A delivery robot carries totes in a welded steel cabinet, open on both sides. This is its front end wall. Datum: the outer face at the bottom, in the middle; x runs to the rear.

- The cabinet is 500 mm wide and 785 mm high.
- Three level sheets are welded to the wall: a 1.5 mm floor at the bottom, a 1.2 mm shelf with its top at 392 mm, and a 1.2 mm roof at the top.
- Totes pass close behind the wall's edges, so nothing may reach beyond x = 39.
- A column in front has M5 threads at y ±76, 290 and 690 mm up; the screws come from inside the cabinet.
- Two camera-cover screws in the column, at y ±34, 734 mm up, need a key from inside.
- The shelf puts 200 N on the wall. Hands reach past its edges. 300 a year.

The load is small: 200 N on a wall half a metre wide. Stiff, safe edges matter more, and folding gives both. I take 1.2 mm DC01, laser-cut and bent, which welds easily to the shelves.

Both sides turn back 37 mm, 2 mm short of the limit, and end in a 10 mm return folded inward, so no raw edge faces a hand. The front corners are rounded to 20 mm outside.

Where floor, shelf and roof run into the legs, slots cut through the returns and a few millimetres into the legs. The sheets slide into these. Only the shelf's slot holds its sheet both ways; the roof rests on the returns, and the floor's slot is open below, so wall and floor stand on a flat table for welding. The floor's and shelf's slots have 0.4 mm of play.

Left open, the slots would leave raw cut edges where hands pass: each opens the folded edge and 3.6 mm of the leg's outer face. So once the sheets are welded in, all six slots are filled with weld and ground flush, before the cabinet is painted. The model shows them open, as they are cut.

The four column holes are 6.5 mm, because a welded cabinet won't match the column's threads exactly. Two 10 mm holes let the key through to the camera cover's screws.

The model, in CadQuery:

```python
"""Front wall. With holes for the screws into the column, and for the key that takes the camera pod off.

The outer face lies on x = -300, not on 0. The foot lies on z = 0, but SHELF_Z, TIE_Z and POD_SCREW count heights from 270 mm below it.
"""

import cadquery as cq

UP = (True, True, False)
CLEAR = {3: 3.4, 4: 4.5, 5: 5.5, 6: 6.6, 8: 9, 12: 13}  # ISO 273 clearance holes
DECK_Z = 270
CABINET_X = -300
CABINET_W = 500
CABINET_H = 785
CABINET_R = 20
SHEET_T = 1.2
FRONT_LEG = 37
EDGE_RETURN = 10
SHELF_Z = 662
FLOOR_T, SLOT_PLAY = 1.5, 0.4
TIE_Y, TIE_Z = 76, (560, 960)
ACCESS_HOLE = 10
POD_SCREW = (34, 1004)

TIES = [(y, z) for z in TIE_Z for y in (-TIE_Y, TIE_Y)]


def cabinet_wall(x, leg, radius):
    """An end wall at x. Its legs are folded in, so that no raw edge faces a hand, and are slotted for floor, shelf and roof."""
    edge = x + leg
    slots = [(0, FLOOR_T + SLOT_PLAY), (SHELF_Z - DECK_Z - SHEET_T, SHEET_T + SLOT_PLAY), (CABINET_H - SHEET_T, SHEET_T)]
    wall = (
        cq.Workplane("XY", origin=(x, 0, 0))
        .box(leg, CABINET_W, CABINET_H, centered=(False, True, False))
        .edges("|Z and <X").fillet(radius + SHEET_T)
        .edges("|Z and >X").fillet(2 * SHEET_T)
        .faces("|Z").shell(-SHEET_T)
    )
    opening = cq.Workplane("XY", origin=(edge, 0, 0)).box(6 * SHEET_T, CABINET_W - 2 * EDGE_RETURN, CABINET_H, centered=UP)
    wall = wall.cut(opening)
    for z, height in slots:  # filled with weld and ground flush once the sheets are in
        wall = wall.cut(cq.Workplane("XY", origin=(edge, 0, z)).box(6 * SHEET_T, CABINET_W, height, centered=UP))
    return wall


POD_SCREWS = [(-POD_SCREW[0], POD_SCREW[1]), POD_SCREW]

wall = cabinet_wall(CABINET_X, FRONT_LEG, CABINET_R - SHEET_T)

outer_face = cq.Workplane("YZ", origin=(CABINET_X, 0, -DECK_Z))
tie_holes = outer_face.pushPoints(TIES).circle((CLEAR[5] + 1) / 2).extrude(FRONT_LEG, both=True)
access_holes = outer_face.pushPoints(POD_SCREWS).circle(ACCESS_HOLE / 2).extrude(FRONT_LEG, both=True)

result = wall.cut(tie_holes).cut(access_holes)
```
